Tools change often on this robot, so its last part must offer a standard face: ISO 9409-1-50-4-M6, at z = 123 mm on the tool axis. It passes every load to a force sensor below.

The sensor's hub has its face at z = 97 and is 50 mm across, with a 14 mm bore through to z = 90. Eight 4.5 mm holes lie on a 39 mm circle, the first at 22.5°; the screws come from below. A reamed 3 mm hole on the same circle at 0° takes a pin that is pressed into your part. From z = 97 to 116 the sensor's fixed wall surrounds you with an 84 mm bore. Only the hub may carry load: touch the wall nowhere, but keep splashes out with a very soft seal, a sponge cord 2 mm thick.

Payload 4 kg. A jammed tool can bring 39 N m about any axis. 400 a year.

Standard face above, small hub below, and a wide gap to cover between them: the part is a turned mushroom. I choose 7075-T6 because its M6 threads are used at every tool change; anodising protects the face.

- **Tool face:** a 63 mm spigot, 7 mm above the wall, with a 31.5 H7 recess 6 mm deep. Four M6 threads and a 6 H7 pin hole lie on the 50 mm circle.
- **Disc, 83.2 mm across, z = 109 to 116:** it closes the wall's bore with 0.4 mm of air all round, so the sensor can flex. A groove 2.8 mm wide holds the sponge cord, which bridges the gap with hardly any force.
- **Neck, 49 mm across, 12 mm long:** it stands on the hub only. Its length takes the M4 threads from below, 10.6 mm deep. They are turned 22.5° from the M6 holes.
- **Centring:** a 13.96 mm spigot, 3 mm long, enters the hub. The pin sets the angle.

The part in CadQuery (millimetres):

```python
"""Tool flange."""

import math
import cadquery as cq

SCREWS, SCREW_START = 8, 22.5
HUB_DOWEL = (3, 8)
TIGHT = 0.02
SLIP = 0.02
LEAD_IN = 0.5
PITCH = {2.5: 0.45, 3: 0.5, 4: 0.7, 5: 0.8, 6: 1, 8: 1.25}
PIN = 6
SENSOR_TOP = 116
TOOL_FACE = 123
WEB_TOP = 97
SENSOR_BORE = 42
TOOL_BOLTS = 19.5
TOOL_DISC = 109
WRIST_HUB = 25
WRIST_BORE = 7
TOOL_PILOT = 3
TOOL_GROOVE = (2.8, 40.6)
ISO_PILOT, ISO_BOLTS, ISO_RECESS, ISO_DEPTH = 31.5, 25, 15.75, 6  # ISO 9409-1-50-4-M6
UP, DOWN = (0, 0, 1), (0, 0, -1)
TOOL_SEAL_Z = (TOOL_DISC + SENSOR_TOP) / 2


def face_plane(z, way):
    return cq.Workplane(cq.Plane(origin=(0, 0, z), xDir=(1, 0, 0), normal=way))


def drilled(places, d, depth, tap=0, point=140):
    """Cutters for blind holes at the places, with a thread of length tap."""
    r = (d - PITCH[d]) / 2 if tap else d / 2
    profile = [(0, 0), (d / 2, 0)]
    if tap:
        profile += [(d / 2, tap), (r, tap)]
    profile += [(r, depth), (0, depth + r / math.tan(math.radians(point / 2)))]
    cutter = cq.Workplane("XZ").polyline(profile).close().revolve(360, (0, 0), (0, 1)).val()
    return places.eachpoint(lambda loc: cutter.moved(loc), True)


disc, (wide, groove) = SENSOR_BORE - 0.4, TOOL_GROOVE

body = (
    cq.Workplane("XY", origin=(0, 0, TOOL_DISC))
    .circle(disc).extrude(SENSOR_TOP - TOOL_DISC)
    .edges("%CIRCLE").chamfer(0.3)
    # tool side
    .faces(">Z").workplane()
    .circle(ISO_PILOT).extrude(TOOL_FACE - SENSOR_TOP)
    .faces(">Z").workplane()
    .hole(2 * ISO_RECESS, ISO_DEPTH)
    .faces(">Z").edges().chamfer(LEAD_IN)
    # wrist side
    .faces("<Z").workplane()
    .circle(WRIST_HUB - 0.5).extrude(TOOL_DISC - WEB_TOP)
    .faces("<Z").edges().chamfer(0.3)
    .faces("<Z").workplane()
    .circle(WRIST_BORE - SLIP).extrude(TOOL_PILOT)
    .faces("<Z").edges().chamfer(LEAD_IN)
)

# seal groove
body = body.cut(
    cq.Workplane("XY", origin=(0, 0, TOOL_SEAL_Z))
    .circle(disc + 1).circle(groove).extrude(wide / 2, both=True)
)

tool_face = face_plane(TOOL_FACE, DOWN)
web_face = face_plane(WEB_TOP, UP)

result = (
    body
    .cut(drilled(tool_face.polarArray(ISO_BOLTS, 45, 360, 4), 6, 12, tap=9.5))
    .cut(drilled(tool_face.pushPoints([(ISO_BOLTS, 0)]), PIN, 8))
    .cut(drilled(web_face.polarArray(TOOL_BOLTS, SCREW_START, 360, SCREWS), 4, 10.6 + 3 * PITCH[4], tap=10.6))
    .cut(drilled(web_face.pushPoints([(TOOL_BOLTS, 0)]), HUB_DOWEL[0] - TIGHT, HUB_DOWEL[1] / 2 + 1))
)
```
